A load-carrying exoskeleton has a hinged belt that takes a backpack's weight from a plate behind the waist to the hips. This link is one of three in a row on each side.

Datum: front pin axis, at mid-height.
- The front neighbour has two knuckles, 12 mm thick, with a 34 mm high slot between them (17 mm above and below the datum).
- The rear pin is parallel, 34 mm behind. The neighbour there has one knuckle, 33.7 mm high and 12 mm thick.
- Both pins are hardened, 6 mm g6. Each hangs by a 9 mm head and is clipped below, with 46.2 mm between head and clip.
- Each hinge must turn up to 30° when the belt is put on, and stays still in use.
- The weight tries to tilt the pins: up to 56 N m at the front hinge and 65 N m at the rear.
- Rain, mud and sweat; greased at assembly.
- Mass matters.
- 600 a year.

The hinges barely move but carry a large tilting moment, so this is a bearing-pressure problem. I mill the link from 7075 and hard-anodise it, bores included. The coat is the bearing face, and no bushes are needed.

The front knuckle is one piece, 33.7 mm high, because a long knuckle resists tilt best. Its 6.08 mm bore is opened to 6.3 mm for 2.5 mm at each end, which keeps the pin off the bore's edge. On the remaining 28.7 mm, 56 N m gives 6M/(d L²) = 68 MPa. At the rear, two 6 mm knuckles stand 40 mm apart between centres. They take 65,000 / 40 = 1,625 N each, or just under 50 MPa on the 5.6 mm inside the bore's lead-in.

The body is a 12 mm bar, 46 mm high, with fully rounded ends so that it can turn in its neighbours. Between the hinges there is metal to spare. A 1.5 mm recess on each face and two 8 mm holes take some of it out.

The model, in build123d:

```python
"""Belt rear link."""

from math import asin, atan2, cos, hypot, radians, sin, tan
from build123d import *

BELT_H = 46
BELT_T = 8
LINK_PITCH = 34
REAR_T = 12
BELT_PIN_PLAY = 0.08
LIGHT_HINGE = dict(t=BELT_T, knuckles=((-15, -5), (5, 15)), relief=1.5, pin=4, length=48, head=(6.5, 1), clip=(3.2, 7, 0.6))
HEAVY_HINGE = dict(t=REAR_T, knuckles=((-17, 17),), relief=2.5, pin=6, length=49, head=(9, 1), clip=(4, 9, 0.7))
KNUCKLE_GAP, NOTCH_PLAY, NOTCH_R = 0.15, 1, 1.6
BORE_RELIEF = 0.3  # a loaded inner knuckle is drilled so much over its pin at both ends, which keeps the pin off the bore's edge
VENT_D, VENT_Z, RECESS_W, RECESS_L, RECESS_DEEP = 8, 9, 14, 34, 1.5
LEAD_IN = 0.4


def runs(wraps, closed=False):
    """The straight runs (start, end, heading) of a line drawn taut past circles (x, y, r): r > 0 turns left, r < 0 right."""
    out = []
    for (x0, y0, r0), (x1, y1, r1) in zip(wraps, [*wraps[1:], wraps[0]] if closed else wraps[1:]):
        angle = atan2(y1 - y0, x1 - x0) - asin((r1 - r0) / hypot(x1 - x0, y1 - y0))
        left = Vector(-sin(angle), cos(angle))
        out.append((Vector(x0, y0) - left * r0, Vector(x1, y1) - left * r1, Vector(cos(angle), sin(angle))))
    return out


def taut(wraps, closed=False, aside=0.0):
    """That line's edges, moved aside to its left."""
    lines = [(a + Vector(-h.Y, h.X) * aside, b + Vector(-h.Y, h.X) * aside, h) for a, b, h in runs(wraps, closed)]
    edges = []
    for k, (a, b, h) in enumerate(lines):
        edges.append(Edge.make_line(a, b))
        if (closed or k + 1 < len(lines)) and (b - (after := lines[(k + 1) % len(lines)][0])).length > 1e-6:
            edges.append(Edge.make_tangent_arc(b, h, after))
    return edges


def outline(*wraps):
    """The face inside a line drawn taut, anticlockwise, round these circles."""
    return Face(Wire(taut(wraps, closed=True)))


def rounded(corners):
    """The face of a polygon whose corners (x, y, r) are rounded."""
    if sum(a[0] * b[1] - b[0] * a[1] for a, b in zip(corners, [*corners[1:], corners[0]])) < 0:
        corners = corners[::-1]
    return outline(*(corner(*three) for three in zip([corners[-1], *corners], corners, [*corners[1:], corners[0]])))


def corner(before, here, after, aside=0.0):
    """The circle that rounds a corner (x, y, r), for a line that runs aside to the left of the corner's legs."""
    p = Vector(here[:2])
    a, b = (p - Vector(before[:2])).normalized(), (Vector(after[:2]) - p).normalized()
    r = here[2] if a.cross(b).Z > 0 else -here[2]
    centre = p + Vector(-(a + b).Y, (a + b).X) * ((r + aside) / (1 + a.dot(b)))
    return centre.X, centre.Y, r


def turned(*points):
    """A solid of revolution about z from (radius, z) points."""
    return Solid.revolve(Face(Wire.make_polygon([(r, 0, z) for r, z in points])), 360, Axis.Z)


def facing(at, way):
    """A place whose z points this way."""
    return Location(Plane(at, z_dir=way))


def drill(at, way, d, depth, mouth=0.0, point=180):
    """Cuts a hole into the piece in hand, with a 90 degree mouth of that diameter and a drill's point of that angle."""
    top = [(0, -0.5), (mouth / 2, -0.5), (mouth / 2, 0), (d / 2, (mouth - d) / 2)] if mouth else [(0, -0.5), (d / 2, -0.5)]
    add(facing(at, way) * turned(*top, (d / 2, depth), (0, depth + d / 2 * tan(radians(90 - point / 2)))), mode=Mode.SUBTRACT)


def seat(at, way, d, length, both=False):
    """Cuts a through hole for a pin or bush, with a lead-in at its mouth or at both ends."""
    drill(at, way, d, length + 1, d + 2 * LEAD_IN)
    if both:
        drill(Vector(at) + way * length, -way, d, 1, d + 2 * LEAD_IN)


def across(face, t):
    """A side view (x, z) as a slab t thick in y."""
    return Solid.extrude(Plane.XZ.offset(-t / 2) * face, (0, -t, 0))


Y = Vector(0, 1, 0)
Z = Vector(0, 0, 1)


def hinge_end(x, way, male, hinge=LIGHT_HINGE):
    """Cuts the knuckles at the end whose pin stands at x; way points out of the link."""
    reach, edges = hinge["t"] / 2 + NOTCH_PLAY, [-BELT_H, *(z for span in hinge["knuckles"] for z in span), BELT_H]
    spans = [(z0 - KNUCKLE_GAP, z1 + KNUCKLE_GAP) for z0, z1 in zip(edges[::2], edges[1::2])] if male else hinge["knuckles"]
    root, tip = x - way * reach, x + way * reach
    for z0, z1 in spans:
        add(across(rounded([(root, z0, NOTCH_R), (tip, z0, 0), (tip, z1, 0), (root, z1, NOTCH_R)]), 2 * reach), mode=Mode.SUBTRACT)
    seat((x, 0, BELT_H / 2), -Z, hinge["pin"] + BELT_PIN_PLAY, BELT_H, both=True)


def bore_reliefs(x, hinge):
    """(Place, direction, diameter, depth) at the two outer ends of the inner knuckles whose pin stands at x."""
    return [((x, 0, way * (hinge["knuckles"][-1][1] - KNUCKLE_GAP)), Z * -way, hinge["pin"] + BORE_RELIEF, hinge["relief"]) for way in (1, -1)]


def loaded_end(x, way, hinge):
    hinge_end(x, way, True, hinge)
    for hole in bore_reliefs(x, hinge):
        drill(*hole, point=118)


def belt_bar(x0, x1, t=BELT_T):
    """A link's blank: a flat bar with fully rounded edges about its two pins."""
    return Solid.extrude(Pos(0, 0, -BELT_H / 2) * outline((x0, 0, t / 2), (x1, 0, t / 2)), (0, 0, BELT_H))


def belt_recess(hole, t=BELT_T, faces=(-1,)):
    reach = (RECESS_L - RECESS_W) / 2
    for face in faces:
        add(Pos(LINK_PITCH / 2, face * t / 2, 0) * across(outline((0, -reach, RECESS_W / 2), (0, reach, RECESS_W / 2)), 2 * RECESS_DEEP), mode=Mode.SUBTRACT)
    for z in (-VENT_Z, VENT_Z):
        drill((LINK_PITCH / 2, -t / 2, z), Y, hole, t + 1)


with BuildPart() as part:
    add(belt_bar(0, LINK_PITCH, REAR_T))
    loaded_end(0, -1, HEAVY_HINGE)
    hinge_end(LINK_PITCH, 1, male=False, hinge=HEAVY_HINGE)
    belt_recess(VENT_D, REAR_T, faces=(-1, 1))

result = part.part
```
